Design the link between a robot's crossbeam and the left carriage that moves it fore and aft; 60 a year. The datum is the middle of the carriage's top, with x inward along the beam and y to the rear. The carriage, with its wipers, is 72 wide in x and 90 long in y (84 without them), and has M5 threads at x = ±31, y = ±22 and ±36. A trough runs along its top from x = -17.5 to 17.5, and in it lies a fixed cover strip, 1 mm below the top. The beam's end block rests above x = -30 to 30, y = -51 to 15, with M4 threads in its underside at x = ±12, y = -37 and -13. The beam goes on inward with two more at x = 42 and 62, y = -9.25. Another carriage on the beam comes as near as x = 85 in its travel, and x = 79 when it runs into its buffers. A limit sensor hangs 10 mm down from the beam's underside, from x = 77 to 95 and y = -28 to 0. The link carries 120 N of weight, and 1,200 N fore or aft when the bridge meets its buffers.

The beam covers the front two thirds of the carriage, so the carriage screws must all go behind it. I use the four threads at y = 22 and 36, where a key reaches them with the beam in place. Their holes are 6 mm, which leaves room to square the bridge.

An 8 mm plate of 6061-T6, laser cut and anodised, is enough. The buffer blow acts at the beam's middle, 33 mm above the carriage: 1,200 × 33 = 40 N m. The rear stop is the worse one: there the plate levers on the carriage's rear edge, only 13 mm behind the middle of the screws. The pull grows with the distance from that edge, 20 mm for the front two screws and 6 mm for the rear two. That gives about 910 N in each front screw and 270 N in each rear one, which an M5 carries easily.

Six M4 screws come up from below into the beam. They are countersunk, because four of them sit right above the cover strip, only 1 mm under the plate. Two of them reach past the end block into the beam itself, so the plate narrows inward to a tongue ending at x = 72, 5 mm short of the sensor and at least 7 mm short of the other carriage.

CAD program (CadQuery, mm):

```python
"""Left bridge bracket."""

import cadquery as cq

CLEAR = {3: 3.4, 4: 4.5, 5: 5.5, 6: 6.6, 8: 9}
FLAT_HEAD = 2.24
NARROW_CARRIAGE = (84, 72)
NARROW_LOAD_X = (22, 36)
NARROW_LOAD_Y = 31
WIDE_KEEL = 15
PROFILE_H = 41
SIDE_HOLE_Z = 9.25
WIPER_T = 3
PULLEY_Z = 25
SIDE_SCREW = 12
BRACKET_T = 8
BRACKET_BEAM_X = (42, 62)


def both(value, middle=0):
    return middle - value, middle + value


def bracket_beam_holes():
    return [(x, y) for x in both(SIDE_SCREW) for y in both(SIDE_SCREW, -PULLEY_Z)] + [(x, -SIDE_HOLE_Z) for x in BRACKET_BEAM_X]


outward = NARROW_CARRIAGE[1] / 2 + 1

half, reach = NARROW_CARRIAGE[0] / 2 + WIPER_T, BRACKET_BEAM_X[1] + 10
outline = [(-outward, -half), (22, -half), (reach, -PROFILE_H / 2), (reach, WIDE_KEEL), (40, half), (-outward, half)]

# Seen from below, y is flipped
below = cq.Workplane(cq.Plane(origin=(0, 0, 0), xDir=(1, 0, 0), normal=(0, 0, -1)))

bracket = (
    cq.Workplane("XY")
    .polyline(outline)
    .close()
    .extrude(BRACKET_T)
    .edges("|Z")
    .fillet(3)
    .copyWorkplane(below)
    .pushPoints([(x, -y) for x, y in bracket_beam_holes()])
    .cskHole(CLEAR[4], FLAT_HEAD * 4, 90)
    .copyWorkplane(cq.Workplane("XY", origin=(0, 0, BRACKET_T)))
    .pushPoints([(x, y) for x in both(NARROW_LOAD_Y) for y in NARROW_LOAD_X])
    .hole(CLEAR[5] + 0.5)
)

result = bracket
```
